Covering for the upright board that divides a jewellery drawer. One face looks onto an open tray and the top edge is always in view; ring rolls butt against the other face.

- The board is 118.6 mm long and 4 mm thick, and stands 24.5 mm above a floor card.
- The drawer's velvet end walls are 119 mm apart, and its rim is 25.5 mm above the card.
- Covered thickness: 5 mm at most.
- At the front end the board is cut back 2.3 mm, up to 13.9 mm high. There a screw head reaches 2.1 mm in from the end wall, and the board is lifted straight up past it.
- Soft to rings and fingers, matching the drawer's velvet.
- 50,000 are needed each year.

To match the drawer, the cover is 0.5 mm velvet, die-cut as one strip and glued on.

It goes up one face, over the top and down the other, so the edge in view is a fold and has no seam. Both raw edges end at the floor card. The underside stays open, which leaves the board's foot free to be glued.

The fold has a 1 mm outer radius. Finished, the cover is 5 mm thick and 25 mm high, 0.5 mm below the rim. It is 119 mm long, 0.2 mm more than the board at each end, and so closes the gaps to the end walls. A notch 2.5 mm long and 13.9 mm high at the front keeps the cloth off the screw head.

The model, in CadQuery:

```python
"""Divider wrap."""

import cadquery as cq

DRAWER_L = 127
DRAWER_H = 29.5
CLOTH = 0.5
FOLD_R = 2 * CLOTH  # velvet creases tight on the boards' square edges, and is folded round here
BOARD = 3
BASE_T = 1.5
JOINT_PLAY = 0.4
RIM = BOARD + 2 * CLOTH
CORE_Z, CORE_H = 2 * CLOTH, DRAWER_H - 3 * CLOTH
INNER_L = DRAWER_L - 2 * RIM
LINER_Z = CORE_Z + BASE_T
KNOB_Z = CORE_Z + CORE_H / 2
PAD_Z = LINER_Z + BASE_T  # the roll card lies on the bare base
DIVIDER_W, DIVIDER_H = 5, DRAWER_H - CLOTH - PAD_Z
SCREW_HEAD_D = 5
SCREW_HEAD_H = 2.1
NOTCH_L, NOTCH_H = SCREW_HEAD_H + JOINT_PLAY, KNOB_Z + SCREW_HEAD_D / 2 + JOINT_PLAY - PAD_Z  # the divider clears the head

board = (
    cq.Workplane("XY")
    .box(INNER_L, DIVIDER_W - 2 * CLOTH, DIVIDER_H - CLOTH, centered=(True, True, False))
    .edges("|X and >Z")
    .fillet(FOLD_R - CLOTH)
)
notch = cq.Workplane("XY", origin=(INNER_L / 2, 0, 0)).box(2 * NOTCH_L, 2 * DIVIDER_W, 2 * NOTCH_H)

wrap = (
    cq.Workplane("XY")
    .box(INNER_L, DIVIDER_W, DIVIDER_H, centered=(True, True, False))
    .edges("|X and >Z")
    .fillet(FOLD_R)
    .cut(board)
    .cut(notch)
)

result = wrap
```
